Robot users plug their tool's cable and air hose in under the elbow. A small socket plate for these exists; you design the arm that carries it.

The arm starts at two M8 bosses, 24 across and 60 apart on a level line, on a vertical iron face. From that face and that line: the socket plate hangs on two M6 screws, 185 and 235 out, 25 to the right of the left boss, and its top lies 26 above the line. A motor hangs overhead. Its underside is 45 above the line, and it ends 253 out. Keep clear of it.

If someone snags the hose, expect 200 N downward at the socket plate. Dust, spatter and coolant are normal. Build rate is 1,500 a year.

I need a stiff shelf in the 19 mm between the socket plate and the motor. A sheet 6 thick and 100 wide does it. Its underside is at 26, and its top, at 32, stays 13 below the motor.

It is laser-cut from S235 and bent, with a foot 31 high against the bosses. A 200 N pull, 210 out, gives 42 N m at the foot. Across the two 9 mm holes 82 mm of width remains, so the stress there is 42,000 / 492 = 85 MPa, against a yield of 235. In the shelf itself it is lower.

The socket plate's screws go into threads cut straight in the sheet, which saves nuts under the motor. The outer edge turns up into a cross strap, 246 wide, which passes 9 in front of the motor's end. Zinc plating covers the cut edges and threads as well.

The part in CadQuery (millimetres):

```python
"""Dress arm. The bosses' face is z = 0 and their line is y = 0; z points out from the face, y up, and the left boss is at x = -10."""

import cadquery as cq

CLEARANCE = {3: 3.4, 4: 4.5, 5: 5.5, 6: 6.6, 8: 9, 10: 11, 12: 13.5, 16: 17.5}

BRACKET_SHEET = 6
BEND = 1.5

thickness = BRACKET_SHEET
width = 100
inner = thickness * BEND
outer = thickness * (1 + BEND)

# The upright's back and the strap's underside
back = 17 + outer
upright_top = outer + 238
strap_y = back + inner
strap_z = upright_top + inner

# Foot, upright and the strap's root, bent from one strip
arm = (
    cq.Workplane("YZ", origin=(-30, 0, 0))
    .moveTo(-14, 0)
    .lineTo(17, 0)
    .tangentArcPoint((back, outer), relative=False)
    .lineTo(back, upright_top)
    .tangentArcPoint((strap_y, strap_z), relative=False)
    .lineTo(strap_y + 6, strap_z)
    .lineTo(strap_y + 6, strap_z + thickness)
    .lineTo(strap_y, strap_z + thickness)
    .tangentArcPoint((back - thickness, upright_top), relative=False)
    .lineTo(back - thickness, outer)
    .tangentArcPoint((17, thickness), relative=False)
    .lineTo(-14, thickness)
    .close()
    .extrude(width)
)

strap = (
    cq.Workplane("XY", origin=(-30, strap_y, strap_z))
    .polyline([(140, 6), (156, 52), (104, 44), (96, 30), (-92, 38), (-92, 6)])
    .close()
    .extrude(thickness)
    .edges("|Z")
    .fillet(4)
)

bolt_holes = (
    cq.Workplane("XY")
    .pushPoints([(-10, 0), (50, 0)])
    .circle(CLEARANCE[8] / 2)
    .extrude(thickness)
)

taps = (
    cq.Workplane("XZ", origin=(-30, back, outer))
    .pushPoints([(45, 170), (45, 220)])
    .circle(6 / 2)
    .extrude(thickness)
)

result = arm.union(strap).cut(bolt_holes).cut(taps)
```
